Two stiffeners run under the deck of a wheeled machine base. The deck is a 700 x 700 x 10 mm steel plate on four feet, 590 mm apart across the machine. Design one stiffener, to run in that direction. Datum: the deck's centre and its underside.

- The machine and payload weigh 275 kg. Take it all at mid-span, shared by the plate and both stiffeners.
- The deck should sag less than 0.3 mm, since a tall mast stands on it.
- A skirt hangs 35 mm below the underside, and nothing may show beneath it. Its inner faces are 347 mm from the centre.
- On one side, air slots leave a band from 44 to 176 mm off centre. On the other, screw tips come through the deck 154 mm off centre, and the piece lies inside them.
- Yearly need: 300.

The plate alone would sag 2,700 x 590³ / (48 x 210,000 x 58,300) = 0.94 mm, so it needs depth beneath it.

A 40 x 30 x 3 box tube in S235, laid flat and welded to the deck, gives this from stock with only two saw cuts. Two of them with the plate reach about 410,000 mm⁴, and the sag falls to 0.13 mm.

The 30 mm height stays 5 mm inside the skirt. The 40 mm width, centred 130 mm off the middle, spans 110 to 150: clear of the air slots on one side and 4 mm inside the screw tips on the other. The length is 654 mm, which leaves 20 mm to the skirt at each end.

The model, in build123d:

```python
"""Beam, about its own middle: length along z, width along x. In place that middle lies 130 off the deck's centre and 15 below its underside."""

from functools import cache
from build123d import *

STRIP = 3
DECK = 700
BEAM_W = 40
BEAM_H = 30
CUT = Mode.SUBTRACT


def box_tube(w, h, wall, r, plane=Plane.XY):
    with BuildSketch(plane) as sketch:
        RectangleRounded(w, h, r)
        RectangleRounded(w - 2 * wall, h - 2 * wall, r - wall, mode=CUT)
    return sketch.sketch


BEAM_L = DECK - 2 * STRIP - 40


@cache
def make_beam():
    with BuildPart() as p:
        extrude(box_tube(BEAM_W, BEAM_H, STRIP, 2 * STRIP), amount=BEAM_L / 2, both=True)
    return p.part


result = make_beam()
```
